Shaking in transport must not turn the latch cams in a wafer box's door. Design the spring that holds one cam at each end of its 90° turn, yet yields to a key that gives at most 1.7 N m.

Measured from the cam's axis:
- Cam: glass-filled PBT disc, radius 34, 3 thick. Its notches are 1.2 deep, cut with a 35 radius, every 90°.
- Two forks in the door hold the spring. Their slot is 1.5 wide, centred 37.6 from the axis and 50.4 long overall. The forks' inner ends stand 43.4 apart.
- Height between the door's floor and cover: 15. The cam's disc runs 6.9 to 9.9 above the floor.

No metal and no grease; −20 to 60 °C. 60,000 a year, two per box.

Metal is ruled out, so the spring is an acetal leaf. Acetal springs well and slides on PBT without grease. It is injection moulded lying flat.

The leaf is 50 long, 1.2 thick and 14.6 high, so it drops into the forks with 0.4 of height to spare. A V-shaped nose in its middle points at the cam, rounded to 2 so that it rides out of the notches.

The free nose reaches 32.3 from the axis and the notch floor is at 32.8. After 0.15 of play in the forks, it still presses in the notch. On the disc's rim it bends by about 1.6.

Over the 43.4 span a straight leaf's stiffness would be 48 × 2700 × 2.1 / 43.4³ ≈ 3.3 N/mm. The longer and thinner way round the nose's V softens it to about 2.4 N/mm, so the rim feels about 4 N. At the nose, 1.1 thick, that gives 4 × 43.4 / 4 / (14.6 × 1.1² / 6) ≈ 15 MPa, and about 20 MPa in the tight bend on its back, well within what acetal takes.

The part in CadQuery (millimetres):

```python
"""Detent spring. A leaf whose nose presses into the cam's notches; drawn free, about the cam's axis. z = 0 is the door's outer face, 18 above its floor."""

import cadquery as cq

FIT = 0.2
SKIN = 3
FLOOR = -21
CAM_R = 34
LEAF_X = 37
LEAF_T = 1.2
LEAF_L = 50
DETENT_DEPTH = 1.2

nose = CAM_R - DETENT_DEPTH - 1.3
near = [(LEAF_X, LEAF_L / 2), (LEAF_X, 5, 2), (nose - 0.3, 0, 2), (LEAF_X, -5, 2), (LEAF_X, -LEAF_L / 2)]
far = [(LEAF_X + LEAF_T, LEAF_L / 2), (LEAF_X + LEAF_T, 4.5, 3.2), (nose + 1.4, 0, 0.8), (LEAF_X + LEAF_T, -4.5, 3.2), (LEAF_X + LEAF_T, -LEAF_L / 2)]
points = near + far[::-1]  # (x, y) or (x, y, corner radius)

bottom = FLOOR + SKIN
height = -FLOOR - 2 * SKIN - 2 * FIT

leaf = (
    cq.Workplane("XY", origin=(0, 0, bottom))
    .polyline([p[:2] for p in points])
    .close()
    .extrude(height)
)
for p in points:
    if len(p) > 2:
        corner = cq.selectors.NearestToPointSelector((p[0], p[1], bottom + height / 2))
        leaf = leaf.edges(corner).fillet(p[2])

result = leaf
```
